This is the foot of a robot's trunk. It joins the floor stand to the first swivel drive, and one is needed a year.

Datum: the underside, on the swivel axis.
- Stand: a flat steel hub 294 mm across, with four M12 threads on a 252 mm circle, at 45° to the connector side.
- Drive: a 116 mm cylinder let in from above. Its rear face is at 86.5 mm, with six M5 threads on a 100 mm circle. A 71 mm brake hangs from it down to 49.5 mm.
- Above: a 209 mm disc turns with its underside at 204 mm.
- Side: a connector plate, 132 wide, stands upright at 122 mm from the axis, from 42 to 158 mm high. It has two connectors at ±42 mm, 94 mm high, each needing a 35 × 60 opening. It is held by four M4 at (±56, 148) and (±12, 52).
- Rim: eight M4 × 5 set screws sit all round, 195 mm high.

Seven drive cables, up to 4 mm thick, run from the connectors to below the drive, and six of them go on up through its hollow shaft. An earth cable ends inside. The drive passes down 185 N m of tilt, 232 N m of twist and about 350 N. Use is indoors.

A hollow drum with a box on its side and a floor half-way up suits a sand casting in A356, cored from below, with 7 mm walls; the box's sides go from 8.9 mm at the bottom to 6.6 mm at the top. The outside narrows toward the top, so the pattern is drawn out flange first, but the gap between flange and box would hold it in the sand, so a second core forms that gap from the side. Only the joint faces, seats and holes are machined.

The drive stands on an inner deck 14 mm thick. A 3.5 mm recess centres it and leaves 10.5 mm under the screws. The tilt loads each M5 with 4 × 185 / (6 × 0.1) = 1.2 kN. An 84 mm hole lets the brake hang through. Toward its rim the deck thins to 7 mm, so that no thick lump forms where it meets the wall. It stops 10.5 mm short of the box's front wall, and the cables go down there.

The top ends at 203 mm, 1 mm under the turning disc. The 12 mm flange is a square with its corners cut off 142 mm from the axis, inside the hub's edge. The box has two 40 × 66 windows. An M4 earth thread sits under the deck, and eight M4 holes ring the rim.

CAD program (FreeCAD, mm):

```python
"""Base."""

import math
import FreeCAD as App
import Part
from FreeCAD import Vector


def both(size):
    return -size, size


LEAD_IN, SEAM = 0.5, 1  # chamfer on bores and spigots; gap between links that turn
PITCH = {4: 0.7}
CLEAR = {5: 5.5, 12: 13.5}
BLEND = 3
STAND_TURN = 45
RETAINER_T = 3
MOTOR_LIP = 1.5
COIL_ROOM = 1


class LARGE:
    d, flange_t, cup, teeth_w = 116, 10, 24, 14
    roller, ball = (60, 90, 13), (20, 32, 7)
    stack, winding = 26, 4.5
    tie_circle, tie = 100, (5, 70)
    retainer_z = flange_t + roller[2]
    cup_z = retainer_z + RETAINER_T
    spline_z = cup_z + cup
    case_z = spline_z + teeth_w
    room_z = case_z + MOTOR_LIP + ball[2]
    stack_z = room_z + COIL_ROOM + winding
    shield_z = stack_z + stack + winding + COIL_ROOM
    rear_z = shield_z + ball[2] + 1


class BASE:
    side, corner, flange, bolt_circle = 228, 142, 12, 252
    bead, bead_z, foot_d, top_d, top, wall = 224, 20, 216, 209, 203, 7
    deck, deck_rim, bore = (76, 90), (7, 76, 88), 84
    box_x, box_y, box_z, box_r = 122, 72, (40, 160), 6
    window, rim_screws = (66, 40, 6.5), 195


CONNECTOR_PLATE_SCREWS = ((56, 148), (12, 52))
CONNECTOR_Y, CONNECTOR_Z = 42, 94
EARTH_X, EARTH_WASHER = 72, (4.3, 8, 0.5)
LUG_T = 1.6  # palm thickness
X, Z = Vector(1, 0, 0), Vector(0, 0, 1)


def polar(radius, angle, z=0):
    return Vector(radius * math.cos(math.radians(angle)), radius * math.sin(math.radians(angle)), z)


def circle(diameter, count, start=0, z=0):
    return [polar(diameter / 2, start + 360 * k / count, z) for k in range(count)]


def oblong(u, v, r, z):
    """A rectangle with rounded corners, at a level."""
    (u0, u1), (v0, v1) = u, v
    k = r * (1 - math.sqrt(0.5))

    def line(a, b):
        return Part.LineSegment(Vector(*a, z), Vector(*b, z)).toShape()

    def arc(a, b, c):
        return Part.Arc(Vector(*a, z), Vector(*b, z), Vector(*c, z)).toShape()

    return Part.Wire([
        line((u0 + r, v0), (u1 - r, v0)),
        arc((u1 - r, v0), (u1 - k, v0 + k), (u1, v0 + r)),
        line((u1, v0 + r), (u1, v1 - r)),
        arc((u1, v1 - r), (u1 - k, v1 - k), (u1 - r, v1)),
        line((u1 - r, v1), (u0 + r, v1)),
        arc((u0 + r, v1), (u0 + k, v1 - k), (u0, v1 - r)),
        line((u0, v1 - r), (u0, v0 + r)),
        arc((u0, v0 + r), (u0 + k, v0 + k), (u0 + r, v0)),
    ])


def slab(u, v, r, span):
    return Part.Face(oblong(u, v, r, span[0])).extrude(Vector(0, 0, span[1] - span[0]))


def spun(*corners):
    """Revolves a section of (radius, level) about the z axis, with the seam at the back."""
    points = [Vector(-radius, 0, level) for radius, level in corners]
    return Part.Face(Part.makePolygon(points + points[:1])).revolve(Vector(0, 0, 0), Z, 360)


def tapered_square(half):
    """A square plate as thick as the flange, its sides drafted by 1.5 degrees."""
    top = half - BASE.flange * math.tan(math.radians(1.5))
    wedge = Part.makeWedge(-half, 0, -half, -top, -top, half, BASE.flange, half, top, top)
    return wedge.rotated(Vector(0, 0, 0), X, 90)


def base_body():
    b = BASE
    flange = tapered_square(b.side / 2).common(tapered_square(b.corner).rotated(Vector(0, 0, 0), Z, 45))
    barrel = spun((0, b.flange), (b.bead / 2, b.flange), (b.bead / 2 - 0.5, b.bead_z - 3),
                  (b.foot_d / 2, b.bead_z), (b.top_d / 2, b.top), (0, b.top))
    box = Part.makeLoft([oblong((0, b.box_x), both(b.box_y - lean), b.box_r, z)
                         for z, lean in zip(b.box_z, (0, 2.5))], True)
    body = flange.fuse(barrel).fuse(box).removeSplitter()
    # the edges where the box meets the barrel
    low, high = b.box_z
    joint = [e for e in body.Edges
             if all(low - 0.1 < v.Z < high + 0.1 and math.hypot(v.X, v.Y) < b.foot_d / 2 for v in e.Vertexes)]
    return body.makeFillet(BLEND, joint)


def base_room():
    b = BASE
    room = spun((0, 0), (b.foot_d / 2 - b.wall, 0), (b.top_d / 2 - b.wall, b.top), (0, b.top))
    room = room.fuse(slab((0, b.box_x - b.wall), both(b.box_y - b.wall - 2), b.box_r,
                          (b.box_z[0] + b.wall, b.box_z[1] - b.wall))).removeSplitter()
    (low, high), (thin, inner, outer), rim = b.deck, b.deck_rim, (b.foot_d - b.wall) / 2  # the deck thins to the wall's gauge before it meets it
    return room.cut(spun((0, low), (rim, low), (rim, low + thin), (outer, low + thin), (inner, high), (0, high)))


def seat(d, mouth, floor):
    """A bore with a lead-in at its mouth."""
    return [Part.makeCylinder(d / 2, mouth - floor, Vector(0, 0, floor)),
            Part.makeCone(d / 2, d / 2 + LEAD_IN, LEAD_IN, Vector(0, 0, mouth - LEAD_IN))]


def earth_stud(m, length, grip):
    """A blind thread up into the deck, with the tap drill running on."""
    pitch = PITCH[m]
    depth = length - grip + 1.5 * pitch
    core = (m - pitch) / 2
    place = Vector(EARTH_X, 0, BASE.deck[0])
    return [Part.makeCylinder(m / 2, depth, place),
            Part.makeCylinder(core, depth + 2 * pitch, place),
            Part.makeCone(core, 0, core / math.tan(math.radians(59)), place + Vector(0, 0, depth + 2 * pitch))]


def connector_windows(size, span):
    high, wide, corner = size
    windows = []
    for y in both(CONNECTOR_Y):
        window = slab([y + u for u in both(wide / 2)], [CONNECTOR_Z + v for v in both(high / 2)], corner, span)
        window.Placement = App.Placement(Vector(0, 0, 0), App.Rotation(Vector(1, 1, 1), 120))  # x to y, y to z, z to x
        windows.append(window)
    return windows


deck_low, deck_high = BASE.deck
seat_z = BASE.top + SEAM - LARGE.rear_z

cuts = [base_room()]
cuts.append(Part.makeCylinder(BASE.bore / 2, deck_high - deck_low, Vector(0, 0, deck_low)))
cuts += seat(LARGE.d, deck_high, seat_z)
cuts += [Part.makeCylinder(CLEAR[LARGE.tie[0]] / 2, seat_z - deck_low, p)
         for p in circle(LARGE.tie_circle, 6, -30 - STAND_TURN, deck_low)]
cuts += [Part.makeCylinder(CLEAR[12] / 2, BASE.flange, p) for p in circle(BASE.bolt_circle, 4, 45)]
cuts += earth_stud(4, 8, EARTH_WASHER[2] + LUG_T)
cuts += connector_windows(BASE.window, (BASE.box_x - BASE.wall - BASE.box_r, BASE.box_x))
cuts += [Part.makeCylinder(4 / 2, BASE.wall + 1, Vector(BASE.box_x - BASE.wall - 1, y, z), X)
         for half, z in CONNECTOR_PLATE_SCREWS for y in both(half)]
cuts += [Part.makeCylinder(4 / 2, 2 * BASE.wall, polar(BASE.top_d / 2 + SEAM - 2 * BASE.wall, a, BASE.rim_screws), polar(1, a))
         for a in range(0, 360, 45)]

base = base_body()
for tool in cuts:
    base = base.cut(tool)

result = base.removeSplitter()
Part.show(result)
```
